For the two clockwise rotors (seen from above) of a small camera drone we need 1.2 million blades a year. Origin on the blade's pivot, x out along the blade, z from the arm's top face.

The pivot is a 2.2 mm pin, 6.4 mm from the rotor axis. The hub's two plates leave z 5.4 to 7.9 for the root. The blade must swing freely by 90° either way. Stops on the hub stand 2.92 mm from the pivot, toward the rotor axis.

Two blades lift 0.42 N together at 8,700 rpm, and hover at about 6,800 rpm. The larger the disc, the longer the flight, but the drone's body comes within about 55 mm of the rotor axis. Beneath, the arm's cap reaches z 1.7.

Blades hit fingers, curtains and floors. They should bend and recover.

Bending without breaking points to polypropylene, moulded in one shot and gated at the eye.

The tip is 47.6 mm from the pivot, so the disc's radius is 54 mm: nearly all the room there is. The chord is about 13 mm near the root and narrows to 7 mm at the tip. Pitch falls from 16° to about 9°, because the tip moves faster and needs less angle. The leading edge is the high one, on the −y side, for clockwise turning. Sections are 1.05 mm thick at the crest and 0.7 to 0.8 mm at the edges, where the outline trims them, with rounded corners in plan.

The root is 2.3 mm thick, which leaves 0.1 mm to each plate. Its end is round, 2.9 mm in radius, so it turns past the stops until the flank meets them. A 2.45 mm hole runs loosely on the pin. At full speed about 10 N pulls on the eye: 10 / (3.35 x 2.3) = 1.3 MPa. A pocket 1.1 mm deep keeps the thick root from sinking as it cools.

The part in CadQuery (millimetres):

```python
"""Blade A."""

import cadquery as cq

HUB_TOP = 9.5
PIVOT_D = 2.2
BLADE_ROOT = (5.5, 7.8)
BLADE_NECK = 5.8
BLADE_ROWS = [  # from the pivot: y and z of the section's leading and trailing ends, which the planform trims
    (4, -7, 7.5, 9.6, 2.6), (19, -6.3, 7.3, 8.5, 3.0), (34, -5.2, 6.6, 6.9, 3.8), (49, -4.1, 6.3, 5.1, 4.9)]
BLADE_PLAN = [(4.2, -4, 1.5), (9.5, -5.9, 9), (47.6, -3.2, 1.6), (47.6, 4.2, 1.6), (13, 8.3, 22), (4.2, 5.4, 2)]  # corners and their radii
BLADE_T, BLADE_EDGE, CAMBER = 1.05, 0.6, 0.055
LOOP_FROM, LOOP_TIP, LOOP_R, LOOP_POCKET = 3.6, 10.3, 1.6, 1.1


def camber_line(row, rise=0.0, edge=0.0):
    """Leading edge, crest and trailing edge of a blade section."""
    _, y0, z0, y1, z1 = row
    return (y0, z0 + edge), (0.55 * y0 + 0.45 * y1, 0.55 * z0 + 0.45 * z1 + CAMBER * (y1 - y0) + rise), (y1, z1 + edge)


def aerofoil(row):
    upper, lower = (camber_line(row, s * BLADE_T / 2, s * BLADE_EDGE / 2) for s in (1, -1))
    return (
        cq.Workplane("YZ", origin=(row[0], 0, 0))
        .moveTo(*upper[0])
        .threePointArc(upper[1], upper[2])
        .lineTo(*lower[2])
        .threePointArc(lower[1], lower[0])
        .close()
        .val()
    )


def blade_loop(z, height, inset=0.0, start=0.0):
    half, tip = BLADE_NECK / 2 - inset, LOOP_TIP - 1.2 * inset
    return (
        cq.Workplane("XY", origin=(0, 0, z))
        .moveTo(start, 0)
        .lineTo(start, half)
        .lineTo(LOOP_FROM, half)
        .tangentArcPoint((tip, 0), relative=False)
        .mirrorX()
        .extrude(height)
        .edges("|Z and >X")
        .fillet(LOOP_R - inset)
    )


def make_blade_a():
    """Turns clockwise, seen from above."""
    planform = cq.Workplane("XY").polyline([corner[:2] for corner in BLADE_PLAN]).close().extrude(HUB_TOP)
    for x, y, radius in BLADE_PLAN:
        planform = planform.edges(cq.selectors.NearestToPointSelector((x, y, HUB_TOP / 2))).fillet(radius)

    root_height = BLADE_ROOT[1] - BLADE_ROOT[0]
    root = cq.Workplane("XY", origin=(0, 0, BLADE_ROOT[0]))
    blade = cq.Workplane(obj=cq.Solid.makeLoft([aerofoil(row) for row in BLADE_ROWS]))
    return (
        blade.intersect(planform)
        .union(blade_loop(BLADE_ROOT[0], root_height))
        .union(root.circle(BLADE_NECK / 2).extrude(root_height))
        .cut(blade_loop(BLADE_ROOT[1] - LOOP_POCKET, 2, 0.9, 2.8))
        .cut(root.circle((PIVOT_D + 0.25) / 2).extrude(root_height))
    )


result = make_blade_a()
```
